The hub is the fixed half of a slow, hand-turned joint that lets a 400 kg pane rotate under a crane. It sits in 55 mm holes through a cross tube, whose faces lie 4.8 and 44.8 mm behind the hub's front end. It holds two flanged bronze bushes, one pressed in from each end, with 46 mm seats 22 mm long, for a 40 mm shaft. The pane's 3.92 kN acts across the shaft, 127 mm ahead of the hub's front end, and bush pressure should stay below 16 MPa. The joint must take grease on site through an M6 nipple, reached from behind the cross tube. Plan for 300 a year.

Bush pressure sets the length. At 85 mm the bushes' centres are 63 mm apart, and the front one carries 3,924 × (138 + 63) / 63 = 12.5 kN. Over 40 × 22 mm that is 14 MPa, inside the limit.

The rest is a plain sleeve, turned from S355 tube: 54.8 mm outside, for 0.2 mm of play in its holes, and 46 mm inside. It is welded into the cross tube, which distorts it, so the bore is finished after welding.

Between the bushes 41 mm of bore stays free as a grease chamber. The nipple's hole enters it 56 mm from the front end, 11 mm behind the cross tube, where a grease gun can reach. A spot face 10 mm wide and 0.5 mm deep gives the nipple a flat seat on the round. Both ends of the bore have a lead-in for the bushes.

The model, in FreeCAD:

```python
"""Hub."""

import FreeCAD as App
import Part
from FreeCAD import Vector

WELD_PLAY = 0.2  # of a round piece in the hole that it is welded into
LEAD = 0.5  # lead-in chamfer
HUB_D = 55
HUB_BORE = 46
HUB_L = 85
NIPPLE_AT, NIPPLE_THREAD, NIPPLE_SEAT, NIPPLE_SEAT_D = 56, 6, 0.5, 10  # feeds the grease chamber between the bushes


def bore(d, start, end):
    """(diameter, z) along a through bore with a lead-in at each end."""
    return [(d + 2 * LEAD, start), (d, start + LEAD), (d, end - LEAD), (d + 2 * LEAD, end)]


def barrel(d, start, end):
    """(diameter, z) along a plain round with both edges broken."""
    return [(d - 2 * LEAD, start), (d, start + LEAD), (d, end - LEAD), (d - 2 * LEAD, end)]


def half_section(outside, inside):
    """What a turned piece is revolved from."""
    points = [Vector(d / 2, 0, z) for d, z in outside + inside[::-1]]
    return Part.Face(Part.makePolygon(points + points[:1]))


HUB = barrel(HUB_D - WELD_PLAY, 0, HUB_L), bore(HUB_BORE, 0, HUB_L)
NIPPLE_R = (HUB_D - WELD_PLAY) / 2 - NIPPLE_SEAT

hub = half_section(*HUB).revolve(Vector(0, 0, 0), Vector(0, 0, 1), 360)
nipple = Vector(NIPPLE_R, 0, NIPPLE_AT)
seat = Part.makeCylinder(NIPPLE_SEAT_D / 2, 2 * NIPPLE_SEAT, nipple, Vector(1, 0, 0))
hole = Part.makeCylinder(NIPPLE_THREAD / 2, HUB_D - HUB_BORE, nipple, Vector(-1, 0, 0))

result = hub.cut(seat).cut(hole)
Part.show(result)
```
